- An arm on a micro servo that drops across the mouth of a bottle guide and keeps the bottle in while the robot reverses.
- Datum: the servo's output axis, which lies along the direction of travel.
- It mounts on the servo's own single horn: hub 7 mm across and 3.5 high, lever 4 wide and 1.4 thick, its end radius centred 14 from the axis.
- The bottle touches it 62 mm from the axis, with up to 4.5 N along the axis.
- A forked stop spans 100.4 to 106.4 mm from the axis, with a gap of 5.9. Its top is 0.1 below the axis when the arm is level, and its floor 4.1 below.
- Turns 90° at 600° a second; the servo is rated at 0.06 N·m.
- 200 a year, for indoor use.

The bottle pushes along the servo's axis, so the arm works as a beam between horn and fork and hardly loads the servo's drive.

It reaches 105 mm from the axis and enters the fork by 4.6. At 6.6 wide it hangs 3.3 below the axis, 0.8 above the fork's floor. It is 3.5 thick, which leaves 2.4 mm in the gap. With the horn's end taken as a hinge, 2.7 N at the fork bends it by 112 N·mm at the bottle: 8 MPa, where PETG yields near 50.

The servo's horn is glued into a pocket 4.2 wide and 1.4 deep, whose sides take the turning torque, and its hub sits in a 7.2 hole through a 10 mm eye. The arm prints flat on its back with the pocket upward, so the layers run along its length.

The part in FreeCAD (millimetres):

```python
"""Gate arm. z runs forward along the servo's output; the arm lies along +y. The horn lies in its front and bears the bottle's push."""

import math

import FreeCAD as App
import Part
from FreeCAD import Vector

LEAD_IN = 0.3
ARM_L, ARM_W, ARM_T = 105, 6.6, 3.5
ARM_HUB_D = 10
HORN_HUB_D, HORN_L, HORN_W, HORN_T, HORN_PLAY = 7, 14, 4, 1.4, 0.2

reach = ARM_L - ARM_W / 2

# Outline: the hub's arc, open towards the arm, and the arm with its round end
x = ARM_W / 2
y = math.sqrt((ARM_HUB_D / 2) ** 2 - x ** 2)
outline = Part.Wire([
    Part.Arc(Vector(-x, y, 0), Vector(0, -ARM_HUB_D / 2, 0), Vector(x, y, 0)).toShape(),
    Part.LineSegment(Vector(x, y, 0), Vector(x, reach, 0)).toShape(),
    Part.Arc(Vector(x, reach, 0), Vector(0, ARM_L, 0), Vector(-x, reach, 0)).toShape(),
    Part.LineSegment(Vector(-x, reach, 0), Vector(-x, y, 0)).toShape(),
])
arm = Part.Face(outline).extrude(Vector(0, 0, ARM_T))

# Pocket for the horn, starting inside the hub's hole
r = (HORN_W + HORN_PLAY) / 2
pocket = Part.Wire([
    Part.LineSegment(Vector(-r, 0, ARM_T), Vector(r, 0, ARM_T)).toShape(),
    Part.LineSegment(Vector(r, 0, ARM_T), Vector(r, HORN_L, ARM_T)).toShape(),
    Part.Arc(Vector(r, HORN_L, ARM_T), Vector(0, HORN_L + r, ARM_T), Vector(-r, HORN_L, ARM_T)).toShape(),
    Part.LineSegment(Vector(-r, HORN_L, ARM_T), Vector(-r, 0, ARM_T)).toShape(),
])
arm = arm.cut(Part.Face(pocket).extrude(Vector(0, 0, -HORN_T)))

# Hole for the horn's hub, with a lead-in at the front
hub_r = (HORN_HUB_D + HORN_PLAY) / 2
profile = Part.makePolygon([
    Vector(0, 0, 0),
    Vector(0, hub_r, 0),
    Vector(0, hub_r, ARM_T - LEAD_IN),
    Vector(0, hub_r + LEAD_IN, ARM_T),
    Vector(0, 0, ARM_T),
    Vector(0, 0, 0),
])
hole = Part.Face(profile).revolve(Vector(0, 0, 0), Vector(0, 0, 1), 360)
arm = arm.cut(hole)

result = arm
Part.show(result)
```
